A rover's gripper has a printed nylon body whose 5 mm floor is screwed to the wrist by four M4 button screws on a 25 mm circle. Steel sleeves, 7 mm outside and as long as the floor is thick, line the four holes. This part goes under the screw heads and must hold the nylon itself down without letting it creep loose. It should also keep in place a 16 mm centring sleeve in the middle and a 4 mm dowel 12.5 mm from the centre, both flush with the floor. The floor lies in a channel 33 mm wide and 50 mm long, with the screws at 45 degrees to its length and the dowel on its long middle line, and a motor hangs 4 mm above it; the heads are 2.2 mm high. A 3 kg load in the gripper bends the joint with about 5 N·m. One a year.

The sleeves carry the screws' clamping force, but alone they would leave the nylon held only by their press fit and a 0.3 mm rim under each 7.6 mm head. A plate across all four lets the heads clamp steel and still covers the floor around them.

I laser-cut it from 6061 sheet, 32 mm square. That nearly fills the 33 mm channel, with 0.5 mm free on each side. The middle stays solid, so the plate lies over the centring sleeve and the dowel and neither can work its way up. The only holes are four of 4.5 mm for the screws.

Height sets the thickness. With 2.2 mm heads under a motor 4 mm above the floor, 1.5 mm of plate leaves 0.3 mm; a 2 mm plate would touch. The 5 N·m moment, taken by pairs of screws 17.7 mm apart, adds about 140 N to each. The gripper also rolls, and when the moment falls across a diagonal, on two screws 25 mm apart, it adds 200 N to one, which is still small for M4.

CAD program (build123d, mm):

```python
"""Palm washer. Holds the nylon floor down; the screws clamp it on four steel sleeves, which don't creep."""

from math import cos, radians, sin
from build123d import *

CLEAR = {2.5: 2.9, 3: 3.4, 4: 4.5, 5: 5.5, 6: 6.6, 8: 9}
SERVO_PCD = 25
PALM_WASHER_T = 1.5


def polar(r, angle):
    return r * cos(radians(angle)), r * sin(radians(angle))


def ring_of(pcd, count, start=0):
    return [polar(pcd / 2, start + 360 * k / count) for k in range(count)]


SERVO_FIX = ring_of(SERVO_PCD, 4, 45)

with BuildPart() as p:
    with BuildSketch():
        RectangleRounded(32, 32, 3)
        with Locations(SERVO_FIX):
            Circle(CLEAR[4] / 2, mode=Mode.SUBTRACT)
    extrude(amount=PALM_WASHER_T)

result = p.part
```
